- It backs the nuts of a U bolt that clamps a lifting unit to a trolley.
- Datum: midway between the U bolt's legs, on the underside of a trolley tube.
- U bolt: M8 legs at x = ±15.25.
- Tube: 50 wide along x, 2 mm wall, with corners of 4 mm radius. Its holes for the legs are 11 mm, so the clamp can shift 1.5 mm.
- Pull: about 0.93 kN for each U bolt when a heavy target lies down.
- Clamped and released by hand at each move; mud and rain.
- 160 a year.

Nuts set directly on a 2 mm wall with 11 mm holes would dent it. The plate has to bridge those holes and bring the force to the tube's side walls.

It is therefore 56 long, a little more than the tube's width, and 30 wide. Each leg carries 0.47 kN, 5.75 mm inside the edge of the tube's flat. That is 2.7 N m on a section of 21 x 6 beside the hole, or 21 N/mm². The rest of the 6 mm is for hard tightening.

The two holes are 9 mm, closer to the bolt than the tube's, so the plate moves with the clamp as it finds its place. It is laser-cut from stainless with 3 mm corners, and small enough to tumble, which takes the burr off for bare hands.

The part in CadQuery (millimetres):

```python
"""U bolt plate. The tube's underside is z = 0, and z points down, away from the tube."""

import cadquery as cq

CLEAR = {3: 3.2, 5: 5.5, 6: 6.6, 8: 9, 10: 11, 12: 13}  # clearance holes by thread
U_BOLT_D = 8
U_BOLT_PLATE = (56, 30, 6)
U_BOLT_PLAY = 0.5
GUARD_TUBE = (22, 2)
U_BOLT_R = (GUARD_TUBE[0] + U_BOLT_PLAY + U_BOLT_D) / 2
BOTH = (-1, 1)


def plate(length, width, thickness, corner=3):
    """A flat plate on z = 0."""
    return (
        cq.Workplane("XY")
        .box(length, width, thickness, centered=(True, True, False))
        .edges("|Z")
        .fillet(corner)
    )


result = (
    plate(*U_BOLT_PLATE)
    .faces(">Z")
    .workplane(origin=(0, 0, 0))
    .pushPoints([(s * U_BOLT_R, 0) for s in BOTH])
    .hole(CLEAR[8])
)
```
